Design the deck that closes a six-armed drone's centre frame and carries its electronics, whose screws come from above after the frame is shut. Measured from the centre, nose toward −y, two packs covering 193 × 270 mm lift out through it beside 12 mm posts at (0, ±145). Each arm, every 60° from +x, pushes inward with 2.9 kN through M5 screws at radii 224 and 274, ±10 across, and has a 30 mm lead grommet at radius 199 and an outlet at 242 (M3 from below at ±24, fitted beforehand, 13 mm collars at ±42.7); midway between arms come M4 posts at radius 251 and 20 × 2 wall tabs at 238, ±50. M3 units sit at (±51, 222), (±47, 189.5), (±133, 72) and (±187, 72), 16 mm grommets at (±26, 192), and four dampers with 7 mm necks on 64 × 42 about (0, −198).

The packs need the middle of the plate, so the arm loads have to travel round a hatch. I cut it 199 × 276 mm, 3 mm clear of the packs on every side, and run a 14 mm slot out to the two posts.

The sheet is 2.5 mm 7075-T6. Four screws share an arm's 2.9 kN, which puts 58 MPa on the hole edges. Laser cutting makes the whole pattern in one setting, and the plate is anodised.

The outline reaches 286 mm along each arm and runs straight from one arm to the next, which still leaves about 7 mm of metal outside the holes for the frame posts. Nobody can hold a nut underneath once the frame is closed, so the unit holes are 4.2 mm, for self-clinching M3 nuts, which need a press trial in so hard a sheet. A window between the dampers and two of 64 × 76 mm toward the nose take out metal that carries no unit.

The model, in build123d:

```python
"""Upper plate."""

import math
from build123d import *

ARM_ANGLES = [60 * k for k in range(6)]
BAY_ANGLES = [a + 30 for a in ARM_ANGLES]
CORNERS = [(1, -1), (1, 1), (-1, 1), (-1, -1)]
CLEAR = {2.5: 2.9, 3: 3.4, 4: 4.5, 5: 5.5, 6: 6.6}  # clearance holes
PLATE_T = 2.5
UPPER_R, UPPER_HALF = 286, 26
SPACER_R = 251
WALL_R = 238
WALL_T = 2
TAB_W = 20
TAB_AT = 50
PACK_W = 95
PACK_L = 270
PACK_PLAY = 3
PACK_X = (PACK_W + PACK_PLAY) / 2
HATCH_GAP = 3
PACK_POST_Y = 145
PACK_POST_D = 12
TAP_ANGLE = 10
FEED_AT = (26, 192)
FEED_WAY = 16
COVER_SIZE = (82, 25, 14)
COVER_HOLES = [(-47, 0), (47, 0)]
OUTLET_R = 242
OUTLET_HOLES = [(0, -24), (0, 24)]
OUTLET_COLLAR = 13
ARM_WAY_R = 199
SWITCH_Y, SWITCH_SIZE, SWITCH_HOLES = 222, (90, 40, 26), [(-51, 0), (51, 0)]
CONVERTER_AT = (160, 72)
CONVERTER_HOLES = [(-27, 0), (27, 0)]
CLINCH_D = 4.2
GROMMET_D = 30
PILOT_Y = -198
DAMPER_GRID = (64, 42)
DAMPER_NECK = 7
HINGE_R = 395
ROOT_RIBS = (-171, -121)
ROOT_SCREW_Y = 10


def sin(degrees):
    return math.sin(math.radians(degrees))


def cos(degrees):
    return math.cos(math.radians(degrees))


def tan(degrees):
    return math.tan(math.radians(degrees))


def polar(r, degrees, across=0):
    """The point r out along a ray, and so far to its left."""
    return r * cos(degrees) - across * sin(degrees), r * sin(degrees) + across * cos(degrees)


def grid(x, y):
    """The corners of a centred rectangle."""
    return [(i * x / 2, j * y / 2) for i, j in CORNERS]


ROOT_SCREWS = [polar(HINGE_R + x, a, s * ROOT_SCREW_Y) for a in ARM_ANGLES for x in ROOT_RIBS for s in (-1, 1)]
SPACERS = [polar(SPACER_R, a) for a in BAY_ANGLES]
DAMPERS = [(x, PILOT_Y + y) for x, y in grid(*DAMPER_GRID)]
COVER_Y = SWITCH_Y - (SWITCH_SIZE[1] + COVER_SIZE[1]) / 2
UNIT_SCREWS = [*[(x, SWITCH_Y + y) for x, y in SWITCH_HOLES], *[(s * CONVERTER_AT[0] + x, CONVERTER_AT[1] + y) for s in (1, -1) for x, y in CONVERTER_HOLES], *[(x, COVER_Y + y) for x, y in COVER_HOLES]]
ARM_WAYS = [polar(ARM_WAY_R, a) for a in ARM_ANGLES]
OUTLET_TAIL = OUTLET_R * tan(TAP_ANGLE)  # the tails from the bus come up so far to each side of the arm
TAIL_WAYS = [polar(OUTLET_R, a, s * OUTLET_TAIL) for a in ARM_ANGLES for s in (-1, 1)]
OUTLET_SCREWS = [polar(OUTLET_R + x, a, y) for a in ARM_ANGLES for x, y in OUTLET_HOLES]
FEEDS = [(s * FEED_AT[0], FEED_AT[1]) for s in (1, -1)]
WALL_SLOTS = [Rot(0, 0, a) * Pos(WALL_R, s * TAB_AT) for a in BAY_ANGLES for s in (-1, 1)]

with BuildPart() as plate:
    with BuildSketch() as face:
        Polygon(*[polar(UPPER_R, a, s * UPPER_HALF) for a in ARM_ANGLES for s in (-1, 1)], align=None)
        fillet(face.vertices(), 10)
        RectangleRounded(2 * (PACK_X + HATCH_GAP) + PACK_W, PACK_L + 2 * HATCH_GAP, 7, mode=Mode.SUBTRACT)  # the hatch for both packs
        SlotCenterToCenter(2 * PACK_POST_Y, PACK_POST_D + 2, rotation=90, mode=Mode.SUBTRACT)
        with Locations(*WALL_SLOTS):
            Rectangle(WALL_T + 0.3, TAB_W + 0.3, mode=Mode.SUBTRACT)
        with Locations((0, PILOT_Y)):
            RectangleRounded(40, 56, 10, mode=Mode.SUBTRACT)
        with Locations(*[(s * CONVERTER_AT[0], -CONVERTER_AT[1]) for s in (1, -1)]):
            RectangleRounded(64, 76, 14, mode=Mode.SUBTRACT)
        for d, places in ((CLEAR[3], OUTLET_SCREWS), (CLINCH_D, UNIT_SCREWS), (CLEAR[4], SPACERS), (CLEAR[5], ROOT_SCREWS), (DAMPER_NECK, DAMPERS),
                          (OUTLET_COLLAR + 0.5, TAIL_WAYS), (FEED_WAY, FEEDS), (GROMMET_D, ARM_WAYS)):
            with Locations(*places):
                Circle(d / 2, mode=Mode.SUBTRACT)
    extrude(amount=PLATE_T)

result = plate.part
```
